In a robot's shoulder, one shaft joins a motor's rotor to the reducer. 1,200 a year. Datum: the housing wall's inner face, z away from the reducer.

- Reducer shaft: 45 mm, ends at z 20, bore 36, with two flats at 0° and 90°. A 5 mm cross hole at z 3.5, 225°, sets the position.
- Rotor: bore 50, z 14 to 69, bonded.
- Ball bearing: bore 35, z 74 to 81. It only steadies the shaft, so its inner ring must be free to float 0.5 mm.
- Brake hub, z 86 to 105, and encoder ring, z 105 to 110.5: bore 35, both on one flat at 180°.
- A cable tube, 28 mm outside, runs right through and doesn't spin.

The stator, bore 61, z 11 to 72, slides over the rotor from the far end, before brake and encoder go on. Peak torque is 9.5 N m at up to 5,000 rpm. Sealed housing.

The diameters have to step down toward the far end, so that rotor, bearing, brake and encoder slide on in turn. It is turned from C45 tube, because thin walls carry the torque.

- A 45 mm bore takes the reducer's shaft. Its floor is at z 21, 1 mm beyond that shaft's end, so the cross pin alone sets the depth.
- The 57 mm collar holds two M5 set screws and the pin, and ends 2 mm short of the stator. The pin sees 9.5 / 0.0225 = 420 N, or 22 MPa in shear.
- The rotor seat is 49.96 mm, which leaves a 2.5 mm wall over the reducer's shaft.
- A 40 mm step faces only the bearing's inner ring and stops 0.5 mm short of it. A standard ring's bore is 34.988 to 35.000 mm, so a journal of 35.00 mm would grip it by up to 0.012 mm, and the ring couldn't float. The journal is therefore drawn at 34.98 mm and toleranced 34.975 to 34.985 mm over its whole length, which leaves the ring 0.003 to 0.025 mm of play. A ring with play creeps round a turning journal and would wear soft C45, so the shaft is nitrocarburised, and its sizes hold after that.
- The 34.98 mm journal has a 0.5 mm deep flat for brake and encoder. The 30 mm bore clears the cable tube by 1 mm all round.

The model, in FreeCAD:

```python
"""J2 rotor shaft."""

import math

import FreeCAD as App
import Part
from FreeCAD import Vector

PLAY = 0.04  # a pilot is so much under its bore
BOND = 0.02  # a bonded pin's hole is reamed so much over
FLOAT = 0.5  # between a support bearing's inner ring and its shoulder
JOURNAL_PLAY = 0.02  # the journal is so much under the ring's nominal bore, so that the ring can float; 34.975 to 34.985 mm after nitrocarburising


def polar(radius, angle):
    return radius * math.cos(math.radians(angle)), radius * math.sin(math.radians(angle))


# the reducer
screw = 5
shaft_d = 45
shaft_out = 30
wall = 10  # of the link that carries the circular spline
tube_d = 28
SHAFT_FLAT, KEY_WAY = 0.5, 225  # keys and cross pins lie opposite the two set screws

# the motor; z = 0 is the inner face of the link's wall, and z runs away from the reducer
rotor_bore = 50
bearing = (35, 47, 7)  # bearing 6807
HOUSING_END = 84
COLLAR, COLLAR_SCREW, CROSS_PIN = (-2, 9), 3.5, (5, 10)
ABUTMENT = 2.5  # the rotor shaft's rear shoulder faces the bearing's inner ring only
END_GAP = 1  # under the end of the reducer's shaft, so that the cross pin alone sets the rotor shaft's place
ROTOR = (14, 69)
BEARING_AT = 74
SHAFT_END = 110
FLAT_WAY = 180  # of the flat that drives the brake's hub and the encoder's ring


def section_of(points):
    """A closed (radius, z) section, to be revolved about z."""
    corners = [Vector(r, 0, z) for r, z in points]
    return Part.Face(Part.makePolygon(corners + corners[:1]))


def chamfered(points, size=0.4):
    """A turned section, drawn anticlockwise, with its outside corners broken."""
    out = []
    for before, here, after in zip(points[-1:] + points, points, points[1:] + points[:1]):
        before, here, after = (Vector(p[0], p[1], 0) for p in (before, here, after))
        a, b = (here - before).normalize(), (after - here).normalize()
        corner = [here - a * size, here + b * size] if a.cross(b).z > 0.99 else [here]
        out += [(p.x, p.y) for p in corner]
    return out


def radial_hole(d, z, angle, r0, r1):
    """A hole that runs square to the z axis, from radius r0 out to r1."""
    return Part.makeCylinder(d / 2, r1 - r0, Vector(*polar(r0, angle), z), Vector(*polar(1, angle), 0))


SET_SCREW_WAYS = (0, 90)

collar_d = shaft_d + 12
seat = (rotor_bore - PLAY) / 2
journal = (bearing[0] - JOURNAL_PLAY) / 2
bottom, way = shaft_out - wall + END_GAP, tube_d / 2 + 1
shoulder, abutment = seat + 2, bearing[0] / 2 + ABUTMENT

section = section_of(chamfered([
    (shaft_d / 2, COLLAR[0]),
    (collar_d / 2, COLLAR[0]),
    (collar_d / 2, COLLAR[1]),
    (shoulder, COLLAR[1]),
    (shoulder, ROTOR[0]),
    (seat, ROTOR[0]),
    (seat, ROTOR[1] + 1),
    (abutment, ROTOR[1] + 1),
    (abutment, BEARING_AT - FLOAT),
    (journal, BEARING_AT - FLOAT),
    (journal, SHAFT_END),
    (way, SHAFT_END),
    (way, bottom),
    (shaft_d / 2, bottom),
]))
shaft = section.revolve(Vector(0, 0, 0), Vector(0, 0, 1), 360)

# flat for brake hub and encoder ring
flat = Part.makeBox(SHAFT_FLAT + 1, 28, SHAFT_END + 1 - (HOUSING_END + 2), Vector(journal - SHAFT_FLAT, -14, HOUSING_END + 2))
flat.rotate(Vector(0, 0, 0), Vector(0, 0, 1), FLAT_WAY)
shaft = shaft.cut(flat)

# set screw threads
for angle in SET_SCREW_WAYS:
    shaft = shaft.cut(radial_hole(screw, COLLAR_SCREW, angle, shaft_d / 2 - 2.2, collar_d / 2 + 1))

# cross pin hole
shaft = shaft.cut(radial_hole(CROSS_PIN[0] + BOND, COLLAR_SCREW, KEY_WAY, shaft_d / 2 - 1, collar_d / 2 + 1))

result = shaft
Part.show(result)
```
